This pinion turns the forearm of a picking arm: a gearbox drives it with 12.5 N·m, at peaks 30, at up to 275 rpm in grease. From the rear face of the gearbox's output hub, the hub's 16 mm bore runs from 0 to 12 mm and takes a 5×5×12 key, a needle bearing whose rollers run straight on the 16 mm shank lies from 20 to 36, where the gearbox's nose ends, and the driven gear lies from 41 to 57; that gear has module 1.5, 56 teeth, 20° pressure angle and a profile shift of −0.3, on a parallel axis 52.45 mm away, which is 0.05 closer than standard. The pinion goes in with the gearbox through a 26.3 mm hole, and 1,500 are made a year.

The centre distance leaves 14 teeth. So few would be undercut without a shift of at least 0.18; +0.3 avoids that and cancels the gear's −0.3. The tips are then 24.9 mm across and pass the 26.3 hole.

At 12.5 N·m the teeth carry 1,190 N, and the contact pressure is 475×√(1,190/(16×21)×1.25) ≈ 1,000 MPa. That calls for case-hardened 16MnCr5. The shank is hardened too and ground, because the needles run on it.

The teeth are 18 wide, from 39 to 57, and so cover the whole gear. Their root circle of 18.2 lies above the 16 shank, so the hob runs out freely. The peak tooth force of 3.0 kN acts 21 mm ahead of the bearing's middle and bends the shank with about 160 MPa. In the hub the shank is 0.01 over size for a tight fit, with a keyway 12 long and 3 deep.

CAD program (CadQuery, mm):

```python
"""Roll pinion. It lies along X, with the rear face of the gearbox's output hub at x = 109 and the teeth toward +X."""

import math
import cadquery as cq


def polar(r, angle):
    return (r * math.cos(math.radians(angle)), r * math.sin(math.radians(angle)))


LEAD_IN = 0.3
SNUG = 0.01

BACKLASH = 0.03
MODULE, TEETH, SHIFT = 1.5, 14, 0.3
PINION_START, PINION_END = 148, 166
TIP = MODULE * (TEETH / 2 + 1 + SHIFT)
ROLL_SHANK = 16
ROLL_SHANK_FROM = 109
GEARBOX_HUB = (25, 109, 121)
ROLL_KEY, ROLL_KEY_FLOOR, ROLL_KEY_ENDS = 5, 5, (112.5, 119.5)  # DIN 6885 A 5x5x12


def flank(r):
    """Half the angle, in degrees, that an involute tooth takes at radius r."""
    pressure = math.radians(20)
    angle = math.acos(min(1, MODULE * TEETH / 2 * math.cos(pressure) / r))
    thick = MODULE * (math.pi / 2 + 2 * SHIFT * math.tan(pressure)) - BACKLASH
    return math.degrees(thick / (MODULE * TEETH) + math.tan(pressure) - pressure - math.tan(angle) + angle)


def tooth_gaps():
    """The tooth gaps of a spur gear that lies along X; a tooth points along +Y."""
    root = TIP - 2.25 * MODULE
    foot = max(root + 0.25 * MODULE, MODULE * TEETH / 2 * math.cos(math.radians(20)))
    middle, outer = (foot + TIP) / 2, TIP + 0.1
    blend = math.degrees(0.2 * MODULE / root)
    step = 360 / TEETH
    gaps = cq.Workplane("YZ", origin=(PINION_START, 0, 0))
    for k in range(TEETH):
        def point(r, side, more=0):
            return polar(r, (k + 0.5) * step + side * (step / 2 - flank(r) - more))

        gaps = (
            gaps.moveTo(*point(foot, -1))
            .threePointArc(point(middle, -1), point(outer, -1))
            .threePointArc(point(outer, 0), point(outer, 1))
            .threePointArc(point(middle, 1), point(foot, 1))
            .lineTo(*point(root, 1, blend))
            .lineTo(*point(root, -1, blend))
            .close()
        )
    return gaps.extrude(PINION_END - PINION_START)


shank_r = ROLL_SHANK / 2
snug_r = (ROLL_SHANK + SNUG) / 2
snug_end = GEARBOX_HUB[2] + 2

blank = (
    cq.Workplane("XY")
    .polyline([
        (ROLL_SHANK_FROM, 0),
        (ROLL_SHANK_FROM, snug_r - LEAD_IN),
        (ROLL_SHANK_FROM + LEAD_IN, snug_r),
        (snug_end, snug_r),
        (snug_end, shank_r),
        (PINION_START, shank_r),
        (PINION_START, TIP - LEAD_IN),
        (PINION_START + LEAD_IN, TIP),
        (PINION_END - LEAD_IN, TIP),
        (PINION_END, TIP - LEAD_IN),
        (PINION_END, 0),
    ])
    .close()
    .revolve(360, (0, 0, 0), (1, 0, 0))
)

keyway = (
    cq.Workplane("XZ", origin=(sum(ROLL_KEY_ENDS) / 2, ROLL_KEY_FLOOR, 0))
    .slot2D(ROLL_KEY_ENDS[1] - ROLL_KEY_ENDS[0] + ROLL_KEY, ROLL_KEY)
    .extrude(-(ROLL_SHANK - ROLL_KEY_FLOOR))
)

result = blank.cut(tooth_gaps()).cut(keyway)
```
